A sheet strip, 54 mm wide and 1.5 mm thick, rises from the back of a robot head and curves forward over it. Behind the strip stands a solid connector holder, whose top edge is the datum. Two M3 screws, 20 mm apart and 6 mm below that edge, come forward through holder and strip and project 3.7 mm.

Something in front must take these screws and grip the strip across its width, so that it bends from a clean line. A touch of 5 N on the strip's far end, 187 mm forward, is the worst load. A tail plate lies 20 mm below the datum, and a weight starts 26 mm in front of the strip. Quantity: one a year.

Nuts alone would press the thin strip at two points and let its edges lift. A straight bar over the full 54 mm holds it against the holder instead.

The section is 6 × 12 mm. Six millimetres is more than the screws' 3.7 mm reach, so their ends stay inside, and M3 in 6061-T6 gets a little over one diameter of thread. The 12 mm height puts the screws on the bar's centre line and its top edge level with the holder's. The strip is then gripped to the same height on both faces and bends from there.

The 5 N touch gives 0.94 N·m at the root, about 46 MPa in the strip.

The threads are cut in the bar itself, so there are no loose nuts to hold in the narrow space ahead of the strip. It is milled from flat bar and anodised black.

The model, in build123d:

```python
"""Clamp bar.

+x is forward and +z up. The origin lies on the head's tilt axis, 2 mm below the holder's top edge and 90 mm ahead of the strip's front face.
"""

from build123d import *

X = Vector(1, 0, 0)
BOTH = (-1, 1)
DOWN = (Align.CENTER, Align.CENTER, Align.MAX)


def seats(normal, points):
    """Places of holes and of what goes into them; the normal points out of the face."""
    return [Plane(origin=p, z_dir=normal).location for p in points]


TAIL_END = -90
CROWN_T = 1.5
CROWN_W = 54
HOLDER_T = 18
HOLDER_TOP = 2
INLINE_X = TAIL_END - CROWN_T - HOLDER_T / 2
BAR_T, BAR_H = 6, 12
HOLDER_BACK = INLINE_X - HOLDER_T / 2
BAR_SCREWS = seats(-X, [(HOLDER_BACK, s * 10, HOLDER_TOP - BAR_H / 2) for s in BOTH])


def block(x, y, z, mode=Mode.ADD):
    """A block between pairs of faces."""
    with Locations((sum(x) / 2, sum(y) / 2, sum(z) / 2)):
        Box(abs(x[1] - x[0]), abs(y[1] - y[0]), abs(z[1] - z[0]), mode=mode)


def both(size):
    return -size, size


def bore(d, depth, start=0, lead=0):
    with Locations((0, 0, -start)):
        Cylinder(d / 2, depth, align=DOWN, mode=Mode.SUBTRACT)
        if lead:
            Cone(d / 2, d / 2 + lead, lead, align=DOWN, mode=Mode.SUBTRACT)


with BuildPart() as bar:
    block((TAIL_END, TAIL_END + BAR_T), both(CROWN_W / 2), (HOLDER_TOP - BAR_H, HOLDER_TOP))
    with Locations(*BAR_SCREWS):
        bore(3, BAR_T, HOLDER_T + CROWN_T)

result = bar.part
```
